Main shell of a shielded optical-module port; a separate plate closes it below. Millimetres: back from the mouth, above the board, off centre.

- Port 18.65 wide, ceiling 9.35 high; module 18.35 x 8.5.
- Latch the module's side pockets at 18.5 back, 4.2 high: 125 N pull, 6 N release per side.
- Stop it at 48.4, 10 wide, 1.4 below the ceiling: 60 N.
- Grip 1.05 plated holes in a 1.57 board without solder, 9.45 off centre: near 13.2, 22.2, 31.2, 40.2, 50.8; far 4.5 further; rear 60.3, at 2.2 near and 5 far.
- Pass a sink pad 14.2 wide, 16.7 to 48.0 back.
- Hold its clip's windows, lower edges 6.4 high, at 22.8 and 43.2: 11 N upward.
- Hold the plate's windows, upper edges 2.7 high, at 10.95 both sides, 35.7 near, 39.3 far.
- Take the plate's dovetails at 2.4 both sides, and key its 2.2 slots at 27.3 near, 31.8 far.
- Hold three EMI springs by 1.0 wide hooks at 9.5: in the roof 4.4 and 7.4 off centre, both ways; in each side 2.1, 4.95 and 7.8 high.
- Carry a light pipe: 1.0 post 10.9 high at 11; 1.5 peg 7.5 high at the rear.
- Catch the pipe holder's two barbs in the rear wall: 1.15 to 2.65 high, on arms 5.4 to 6.5 off centre that spring in 0.55.
- 200,000 yearly.

One folded blank can provide the latches, stop and board pins, so nothing has to be joined to take the loads. I use hard nickel silver, 0.25 mm thick, from a progressive die; its cut edges need no plating.

The latches are tongues 3.2 mm wide at the root and 2 mm at the tip, bent in 7°. Their tips stand 0.78 mm into the port, and catch a centred module by 0.63 mm. The stop is a tab bent down from the roof. At 60 N it reaches about 590 MPa against a yield of 600 MPa, so it must be tested.

Each pin has an eye with two 0.25 mm legs and a 1.2 mm belly, which closes by about 0.18 mm, corner to corner, in a nominal hole. Lances in the walls catch the clip and the plate. The roof window is 14.6 mm wide, 0.2 mm clear of the pad on each side. An upright bent from its blank takes the pipe's post. The rear wall folds down from the roof, and its ears lock on the side walls.

The model, in CadQuery:

```python
"""Cage."""

import cadquery as cq
from math import cos, radians, sin, sqrt, tan

T, R = 0.25, 0.25  # strip, and inside radius of its bends
CORNER, RELIEF = 0.15, 0.4  # of punched openings; beside a bend
PORT_W, PORT_H = 18.65, 8.8  # QSFP cage, SFF-8663
STANDOFF, REAR = 0.3, -60.4
FLOOR = STANDOFF + T
TOP = FLOOR + PORT_H + T
PORT_Z = FLOOR + PORT_H / 2
SIDE = PORT_W / 2 + T
WALL_END = REAR + T + R
SIDES = NEAR, FAR = -1, 1
TAIL, PIN_W, PIN_BELLY, PIN_R, LEG_W = 2.05, 1.2, -0.75, 2, 0.25  # two even legs, bowed about the belly
SHOULDER_W, SHOULDER_FOOT = 2.7, 2.1
PIN_FIRST, PIN_PITCH, PIN_LAST = -13.2, 9, -50.8
STAGGER, REAR_PINS = PIN_PITCH / 2, (-2.2, 5)  # of the far row, and across the rear wall: cages can sit belly to belly
PINS = {NEAR: [PIN_FIRST - i * PIN_PITCH for i in range(4)] + [PIN_LAST]}
PINS[FAR] = [x - STAGGER for x in PINS[NEAR]]
LATCH_ROOT, LATCH_W = -12, 3.2
LATCH_TIP, LATCH_TIP_W, LATCH_Z, LATCH_ANGLE, LATCH_SLIT = -18.5, 2, 4.2, 7, 0.25
STOP_X, STOP_W, STOP_DROP = LATCH_TIP - 29.9, 10, 1.4
WINDOW_FRONT, WINDOW_REAR, WINDOW_W = -16, STOP_X + 0.2, 14.6  # for the sink's pad
REAR_NECK, EAR_TOP, EAR_X, EAR_GAP = 17.6, 8.8, -58.9, 0.03
LUG_X, LUG_Z, LUG_H, LUG_R = -55.9, 3.1, 3, 0.5
FLANGE_FRONT = -8
FLANGE_REAR, SEAT_L = {NEAR: -43, FAR: -41.4}, 1.6  # behind a flange the wall stands on the floor
BAND_LOW = 1.2
KEY_X = {NEAR: -27.3, FAR: -27.3 - STAGGER}
KEY_W = 2
DOVE_X, DOVE_NECK, DOVE_W, DOVE_LOW, DOVE_TOP = -2.4, 1.6, 2.8, 1.1, 2.1  # dovetails that close the mouth, under the side springs
DOVE_PLAY = 0.07
UPRIGHT_X, UPRIGHT_W, UPRIGHT_TOP = -11.05, 4.4, 12.4
POST_D = 1
POST_Z = 10.9
POST_PLAY = 0.05
PEG_D = 1.5
PEG_Z = 7.5
WIDE, NARROW = (6, 2.95, (0, 1, 4, 5)), (3, 2.85, (0, 1, 2))  # fingers, pitch, and those with hooks: none at the upright's root
HOOK_X = -9.4
HOOK_HOLE_L, HOOK_HOLE_W = 0.7, 1.2
CLIP_X = -33
CATCH_X, CATCH_Z = 10.2, 7
LANCE_RISE, LANCE_ROOM, OVERTRAVEL = 20, 0.15, 0.1  # a window passes its lance's tip by the overtravel
EAR_LANCE = (-57.4, LUG_Z, 1.2, 1.2, -90)
FLANGE_LANCES = {s: [(-10.95, 2, 0.7, 1.2, 0), (x, 2, 1.7, 1.2, 0)] for s, x in ((NEAR, -35.7), (FAR, -39.3))}
CATCHES = [(CLIP_X + x, CATCH_Z, 2.4, 1.3, 180) for x in (-CATCH_X, CATCH_X)]
LANCES = [(s, *one) for s in SIDES for one in (EAR_LANCE, *FLANGE_LANCES[s], *CATCHES)]
BRIDGE = (2.4, 1.1, 0.3)  # length, width and height of the rests under the clip's rails
RESTS = [(-42.8, 4.9), (-22.4, 4.9)]
PIPE_D = 2.5
PIPE_Z = 13.75
PIPE_TIP_Z = PORT_Z + 7.7
PIPE_FOOT = 1.15
HOLDER_W = 13
CHEEK_T = 1.1
BARB = 0.55
BARB_H = 1.5
BARB_PLAY = 0.15


def folded(plane, path, t):
    """Section of a strip along its middle line; an inner corner is (u, v, inside radius)."""
    points = [cq.Vector(p[0], p[1]) for p in path]
    runs = [(b - a).normalized() for a, b in zip(points, points[1:])]
    stations = [(points[0], runs[0])]  # both ends of each straight run, with its direction
    for point, corner, a, b in zip(points[1:-1], path[1:-1], runs, runs[1:]):
        setback = (corner[2] + t / 2) * tan(a.getAngle(b) / 2)
        stations += [(point - a * setback, a), (point + b * setback, b)]
    stations.append((points[-1], runs[-1]))
    left = [(p.x - d.y * t / 2, p.y + d.x * t / 2) for p, d in stations]
    right = [(p.x + d.y * t / 2, p.y - d.x * t / 2) for p, d in stations]

    section = cq.Workplane(plane).moveTo(*right[0])
    for flank in (left, right[::-1]):
        section = section.lineTo(*flank[0])
        for i, point in enumerate(flank[1:]):
            if i % 2:
                section = section.tangentArcPoint(point, relative=False)
            else:
                section = section.lineTo(*point)
    return section.close()


def opening(plane, u0, v0, u1, v1):
    """A rounded rectangle between two corners."""
    return (
        cq.Workplane(plane)
        .center((u0 + u1) / 2, (v0 + v1) / 2)
        .rect(abs(u1 - u0) - 2 * CORNER, abs(v1 - v0) - 2 * CORNER)
        .offset2D(CORNER)
    )


def centred(count, pitch):
    return [(i - (count - 1) / 2) * pitch for i in range(count)]


def on_side(s, x, z, turn=0):
    """A place on the near or the far side, with its z pointing out of the cage."""
    a = radians(turn)
    return cq.Plane(origin=(x, s * WALL_Y, z), xDir=(-s * cos(a), 0, -s * sin(a)), normal=(0, s, 0))


def lance(w, l):
    """A tab cut on three sides, about the middle of the sheet, that rises along +y."""
    a = radians(LANCE_RISE)
    path = [(-l / 2 - T, 0), (-l / 2, 0, R), (l * cos(a) - l / 2, l * sin(a))]
    return folded("YZ", path, T).extrude(w / 2, both=True)


def lance_window(x, z, w, l, turn):
    """The window whose edge catches on a lance's tip."""
    tip = l * cos(radians(LANCE_RISE)) + T / 2 * sin(radians(LANCE_RISE)) - l / 2
    return (
        opening("XZ", -w / 2 - LANCE_ROOM, -l / 2 - LANCE_ROOM, w / 2 + LANCE_ROOM, tip + OVERTRAVEL)
        .extrude(PORT_W, both=True)
        .rotate((0, 0, 0), (0, -1, 0), turn)
        .translate((x, 0, z))
    )


def bridge(l, w, h):
    """A strap cut along both sides and raised, about the middle of the sheet."""
    half = [(l / 2 - h, h, 0.1), (l / 2, 0, 0.1), (l / 2 + T, 0)]
    return folded("XZ", [(-p[0], *p[1:]) for p in half[::-1]] + half, T).extrude(w / 2, both=True)


def hook_holes(plane, count, pitch, hooks, middle=0):
    """The holes in one wall for the hooks of an EMI spring."""
    places = [middle + centred(count, pitch)[i] for i in hooks]
    return [opening(plane, HOOK_X - HOOK_HOLE_L, v - HOOK_HOLE_W / 2, HOOK_X, v + HOOK_HOLE_W / 2) for v in places]


def dovetail(play, depth):
    """In x and z, with play all round; it rises from the floor in the plane of the wall."""
    low = DOVE_LOW - play * tan(radians(45 / 2))
    neck, wide = DOVE_NECK / 2 + play, DOVE_W / 2 + play
    half = [(neck, STANDOFF), (neck, low), (wide, low + wide - neck), (wide, DOVE_TOP + play)]
    return (
        cq.Workplane("XZ")
        .polyline(half + [(-x, z) for x, z in half[::-1]])
        .close()
        .extrude(depth)
        .edges("|Y")
        .filter(lambda e: e.Center().z > DOVE_LOW)
        .fillet(CORNER + play)
        .edges("|Y")
        .filter(lambda e: abs(e.Center().z - low) < 0.01)
        .fillet(CORNER - play)
        .translate((DOVE_X, 0, 0))
    )


WALL_Y, ROOF_Z, EAR_Y = SIDE - T / 2, TOP - T / 2, SIDE + EAR_GAP + T / 2  # middles of the strip
LATCH_BEND = LATCH_ROOT - CORNER
LATCH_IN = (LATCH_BEND - LATCH_TIP) * tan(radians(LATCH_ANGLE))
LATCH_PATH = [(LATCH_ROOT, -WALL_Y), (LATCH_BEND, -WALL_Y, 2 * R), (LATCH_TIP, LATCH_IN - WALL_Y)]
STOP_PATH = [(STOP_X - 2 * T - R, ROOF_Z), (STOP_X - T / 2, ROOF_Z, R), (STOP_X - T / 2, TOP - T - STOP_DROP)]
UPRIGHT_PATH = [(UPRIGHT_X + 2 * T + R, ROOF_Z), (UPRIGHT_X + T / 2, ROOF_Z, R), (UPRIGHT_X + T / 2, UPRIGHT_TOP)]


def lens(plane, w, r, end):
    """Two arcs about a pin's belly, with round ends."""
    c = r - w / 2
    h = sqrt((r - end) ** 2 - c**2)  # from the belly to the centre of a round end
    u, v = c * end / (r - end), h * r / (r - end)  # where the arcs meet the round ends
    return (
        cq.Workplane(plane, origin=(0, 0, PIN_BELLY))
        .moveTo(u, -v)
        .threePointArc((w / 2, 0), (u, v))
        .threePointArc((0, h + end), (-u, v))
        .threePointArc((-w / 2, 0), (-u, -v))
        .threePointArc((0, -h - end), (u, -v))
        .close()
    )


def press_pin(plane, depth):
    """The eye runs from the shoulder into the nose, so that only the legs touch the hole."""
    half = [(SHOULDER_FOOT / 2, 0), (SHOULDER_W / 2, STANDOFF), (SHOULDER_W / 2, FLOOR + R)]
    return (
        cq.Workplane(plane)
        .polyline(half + [(-x, z) for x, z in half[::-1]])
        .close()
        .extrude(depth)
        .union(lens(plane, PIN_W, PIN_R, LEG_W).extrude(depth))
        .cut(lens(plane, PIN_W - 2 * LEG_W, PIN_R - LEG_W, LEG_W / 2).extrude(depth))
    )


def tongue(length):
    """A latch in x and z; the taper spreads its strain."""
    return (
        cq.Workplane("XZ", origin=(LATCH_ROOT, 0, LATCH_Z))
        .polyline([(0, -LATCH_W / 2), (0, LATCH_W / 2), (-length, LATCH_TIP_W / 2), (-length, -LATCH_TIP_W / 2)])
        .close()
        .extrude(PORT_W)
    )


def side_wall(s):
    """In x and z. It stands on the floor at both ends, and clears the flange's bend between."""
    front, rear, end = FLANGE_FRONT + RELIEF, FLANGE_REAR[s] - RELIEF, FLANGE_REAR[s] - SEAT_L
    slit = LATCH_W / 2 + LATCH_SLIT
    depth = -s * PORT_W  # the normal of XZ points to the near side
    wall = (
        cq.Workplane("XZ")
        .polyline([(0, TOP), (WALL_END, TOP), (WALL_END, STANDOFF), (end, STANDOFF), (end, FLOOR), (rear, FLOOR),
                   (rear, FLOOR + R), (front, FLOOR + R), (front, FLOOR), (0, FLOOR)])
        .close()
        .extrude(depth)
        .union(opening("XZ", KEY_X[s] - KEY_W / 2, STANDOFF, KEY_X[s] + KEY_W / 2, BAND_LOW).extrude(depth))
    )
    pin = press_pin("XZ", depth)
    for x in PINS[s]:
        wall = wall.union(pin.translate((x, 0, 0)))
    wall = wall.cut(opening("XZ", LATCH_TIP - RELIEF, LATCH_Z - slit, LATCH_ROOT, LATCH_Z + slit).extrude(depth))
    for hole in hook_holes("XZ", *NARROW, PORT_Z):
        wall = wall.cut(hole.extrude(depth))
    return wall.cut(dovetail(DOVE_PLAY, depth))


def roof_openings():
    """The sink's window, the room that the stop and the upright are bent from, and the hooks' holes."""
    return [
        opening("XY", WINDOW_REAR, -WINDOW_W / 2, WINDOW_FRONT, WINDOW_W / 2),
        opening("XY", STOP_PATH[0][0], -STOP_W / 2 - RELIEF, WINDOW_FRONT, STOP_W / 2 + RELIEF),
        opening("XY", WINDOW_REAR, -UPRIGHT_W / 2 - RELIEF, UPRIGHT_PATH[0][0], UPRIGHT_W / 2 + RELIEF),
        *hook_holes("XY", *WIDE),
    ]


def upright_openings():
    """In y and z: the cradle of the light pipe, and the hole for its post."""
    return (
        cq.Workplane("YZ", origin=(UPRIGHT_X, 0, 0))
        .moveTo(0, (PIPE_Z + PIPE_TIP_Z) / 2)
        .circle(PIPE_D / 2 + POST_PLAY)
        .moveTo(0, POST_Z)
        .circle(POST_D / 2 + POST_PLAY)
        .extrude(T)
    )


def ear():
    """In x and z."""
    low, high = LUG_Z - LUG_H / 2, LUG_Z + LUG_H / 2
    return (
        cq.Workplane("XZ")
        .polyline([(REAR, STANDOFF), (EAR_X, STANDOFF), (EAR_X, low), (LUG_X, low), (LUG_X, high), (EAR_X, high),
                   (EAR_X, EAR_TOP), (REAR, EAR_TOP)])
        .close()
        .extrude(PORT_W, both=True)
        .edges("|Y")
        .filter(lambda e: abs(e.Center().x - LUG_X) < 0.01)
        .fillet(LUG_R)
        .edges("|Y")
        .filter(lambda e: abs(e.Center().x - EAR_X) < 0.01)
        .fillet(T)
        .cut(lance_window(*EAR_LANCE))
    )


def rear_openings():
    """In y and z: for the barbs of the pipe holder, and that of the pipe."""
    inner, outer = HOLDER_W / 2 - CHEEK_T - BARB, HOLDER_W / 2 + BARB_PLAY
    holes = cq.Workplane("YZ").moveTo(0, PEG_Z).circle(PEG_D / 2 + POST_PLAY).extrude(T)
    for s in (-1, 1):
        barb = opening("YZ", s * inner, PIPE_FOOT - BARB_PLAY, s * outer, PIPE_FOOT + BARB_H + BARB_PLAY)
        holes = holes.union(barb.extrude(T))
    return holes.translate((REAR, 0, 0))


rear_wall = (
    folded("XY", [(LUG_X, -EAR_Y), (REAR + T / 2, -EAR_Y, R), (REAR + T / 2, EAR_Y, R), (LUG_X, EAR_Y)], T)
    .extrude(TOP)
    .intersect(ear())
)
for y in REAR_PINS:
    rear_wall = rear_wall.union(press_pin("YZ", T).translate((REAR, y, 0)))
rear_wall = rear_wall.cut(rear_openings()).union(
    # the bend that it hangs by
    folded("XZ", [(WALL_END + T, ROOF_Z), (REAR + T / 2, ROOF_Z, R), (REAR + T / 2, EAR_TOP)], T)
    .extrude(REAR_NECK / 2, both=True)
)

latch = folded("XY", LATCH_PATH, T).extrude(TOP).intersect(tongue(LATCH_ROOT - LATCH_TIP))

outlines = side_wall(NEAR).union(side_wall(FAR))

# roof and side walls
low = -TAIL - T
cage = (
    folded("YZ", [(-WALL_Y, low), (-WALL_Y, ROOF_Z, R), (WALL_Y, ROOF_Z, R), (WALL_Y, low)], T)
    .extrude(WALL_END)
    .intersect(outlines)
)
for hole in roof_openings():
    cage = cage.cut(hole.extrude(TOP))
cage = (
    cage.union(folded("XZ", STOP_PATH, T).extrude(STOP_W / 2, both=True))
    .union(folded("XZ", UPRIGHT_PATH, T).extrude(UPRIGHT_W / 2, both=True))
    .cut(upright_openings())
    .union(rear_wall)
    .union(latch)
    .union(latch.mirror("XZ"))
)
for s, x, z, w, l, turn in LANCES:
    place = on_side(s, x, z, turn)
    cage = cage.cut(cq.Workplane(place).box(w, l, T))
    cage = cage.union(cq.Workplane(obj=lance(w, l).val().moved(cq.Location(place))))
for s in SIDES:
    for x, z in RESTS:
        place = on_side(s, x, z)
        cage = cage.cut(cq.Workplane(place).box(*BRIDGE[:2], T))
        cage = cage.union(cq.Workplane(obj=bridge(*BRIDGE).val().moved(cq.Location(place))))

result = cage
```
